Two gripper jaws, each 8 mm wide, run on this guide without play, with 3 mm of travel each, on two rows of four 3 mm balls per jaw. Measured from the centre of the body's front face, where it seats, the ball rows lie 5.1 mm up and 8.4 mm apart and reach 17.8 mm out, the jaws' undersides are 2.7 mm up, four M2.5 screws sit at ±8.8 and ±13.2 mm, and two 3 mm dowels at ±8.3 mm stand 3 mm proud; lever ends 4 mm across must pass through at assembly, up to 1.5 mm either side of ±10 mm, and a 1.5 mm spring pin at ±16 mm keeps each jaw from sliding out. Each jaw brings 52 N along the travel, 18.7 mm above the balls, or 84 N straight out, in a clean, greased, unsealed setting; 5,000 guides a year, no more than 42 mm long and 26 mm thick.

The balls load small spots, so the guide is 420 stainless, milled from flat bar, hardened, then ground on its seat, raceways and dowel holes.

Each channel wall has a gothic-arch raceway of 1.6 mm radius. With the matching jaw it touches a ball at four points, at 45°, and leaves no play. With the balls bunched, an end ball takes 52 × 18.7/2 × 4.5/45 = 49 N straight in or out. It carries this across one diagonal, so each loaded contact takes 49/cos 45° = 69 N. The wheel must be dressed to the arch, since flat flanks would raise the contact pressure.

The guide is 38 mm long. Its ball lead-ins start about 18.6 mm from the middle, just beyond the outermost ball track. The channel is 8.4 mm wide over a 2.4 mm floor, which holds the spring pins.

Lever ends need 4 + 2 × 1.5 = 7 mm to pass, so the windows are 8 × 4.5 mm. Screw heads sink into 2.8 mm counterbores.

CAD program (CadQuery, mm):

```python
"""Guide. Origin: the middle of the face that seats on the body."""

from math import cos, radians, sin
import cadquery as cq

LEAD_IN = 0.3  # at mouths and ends that are fitted together
BODY_LENGTH = 42.5
BODY_THICK = 23.6
PIVOT_Z = 10
GUIDE_LENGTH = 38
GUIDE_HEIGHT = 7.5
GUIDE_CORNER = 0.4
GUIDE_THICK = BODY_THICK
GUIDE_FLOOR, CHANNEL_WIDTH = 2.4, 8.4
WINDOW_LENGTH, WINDOW_WIDTH = 8, 4.5
GUIDE_SCREW_Y = 8.8
GUIDE_SCREW_Z = 13.2
GUIDE_SCREW_HOLE, GUIDE_BORE_D, GUIDE_BORE_DEPTH = 2.9, 4.8, 2.8
DOWEL_Y = 8.3
DOWEL_SLIP_HOLE = 3.02
BALL_D = 3
BALL_X, BALL_Y = 47.6, 4.2  # the loose row has 1.8 of free track, and rolls 1.5 along it
ARCH_R, CONTACT_ANGLE = 1.6, 45
RACE_RELIEF, RACE_RELIEF_WIDTH = 0.1, 1.3  # root and lips stand clear of the ball, and hold the grease
RACE_MOUTH_D = 3.8  # lead-in for the balls at each end of a raceway
STOP_PIN_D = 1.5
STOP_PIN_Z = 16
GUIDE_RACES = [(BALL_X - BODY_LENGTH, i * BALL_Y) for i in (1, -1)]
CONTACTS = [(i * sin(radians(CONTACT_ANGLE)), k * cos(radians(CONTACT_ANGLE))) for i in (1, -1) for k in (1, -1)]
GUIDE_SCREWS = [(i * GUIDE_SCREW_Y, k * GUIDE_SCREW_Z) for i in (1, -1) for k in (1, -1)]
DOWELS = [(i * DOWEL_Y, 0) for i in (1, -1)]


def ball_track(start, end):
    """The room round a row of balls: four arcs that touch them at the contact angle, with reliefs between them."""
    offset, across = ARCH_R - BALL_D / 2, BALL_D + 2 * RACE_RELIEF
    plane = cq.Workplane("XY", origin=(0, 0, start))
    track = plane.rect(across, across).extrude(end - start)
    for x, y in CONTACTS:
        track = track.intersect(plane.center(-offset * x, -offset * y).circle(ARCH_R).extrude(end - start, combine=False))
    track = track.union(plane.rect(across, RACE_RELIEF_WIDTH).extrude(end - start, combine=False))
    return track.union(plane.rect(RACE_RELIEF_WIDTH, across).extrude(end - start, combine=False))


def raceway(start, end):
    """The room of a row of balls along Z, with a lead-in at each end."""
    mouth, inner = RACE_MOUTH_D / 2, BALL_D / 2 - LEAD_IN
    room = ball_track(start, end)
    for z, k in ((start, 1), (end, -1)):
        cone = cq.Solid.makeCone(mouth, inner, mouth - inner, cq.Vector(0, 0, z), cq.Vector(0, 0, k))
        room = room.union(cq.Workplane(obj=cone))
    return room


guide = (
    cq.Workplane("YZ")
    .rect(GUIDE_THICK, GUIDE_LENGTH)
    .extrude(GUIDE_HEIGHT)
    .edges("|X")
    .chamfer(GUIDE_CORNER)
)

# Channel with a raceway in each wall
guide = guide.cut(
    cq.Workplane("XY")
    .box(GUIDE_HEIGHT - GUIDE_FLOOR, CHANNEL_WIDTH, GUIDE_LENGTH, centered=(False, True, True))
    .translate((GUIDE_FLOOR, 0, 0))
)
race = raceway(-GUIDE_LENGTH / 2, GUIDE_LENGTH / 2)
for x, y in GUIDE_RACES:
    guide = guide.cut(race.translate((x, y, 0)))

# Windows for the levers
guide = guide.cut(
    cq.Workplane("YZ")
    .pushPoints([(0, PIVOT_Z), (0, -PIVOT_Z)])
    .slot2D(WINDOW_LENGTH, WINDOW_WIDTH, 90)
    .extrude(GUIDE_FLOOR)
)
window_end = PIVOT_Z + WINDOW_LENGTH / 2
guide = (
    guide.faces("<X")
    .edges(cq.selectors.BoxSelector((-1, -WINDOW_WIDTH, -window_end), (1, WINDOW_WIDTH, window_end)))
    .chamfer(LEAD_IN)
)

# Screw holes from the top, dowel and stop pin holes from the seat
top = cq.Workplane("YZ", origin=(GUIDE_HEIGHT, 0, 0))
seat = cq.Workplane(cq.Plane(origin=(0, 0, 0), xDir=(0, 1, 0), normal=(-1, 0, 0)))
guide = (
    guide.copyWorkplane(top)
    .pushPoints(GUIDE_SCREWS)
    .cboreHole(GUIDE_SCREW_HOLE, GUIDE_BORE_D, GUIDE_BORE_DEPTH)
    .copyWorkplane(seat)
    .pushPoints(DOWELS)
    .cskHole(DOWEL_SLIP_HOLE, DOWEL_SLIP_HOLE + 2 * LEAD_IN, 90)
    .copyWorkplane(seat)
    .pushPoints([(0, k * STOP_PIN_Z) for k in (1, -1)])
    .cskHole(STOP_PIN_D, STOP_PIN_D + 2 * LEAD_IN, 90)
)

result = guide
```
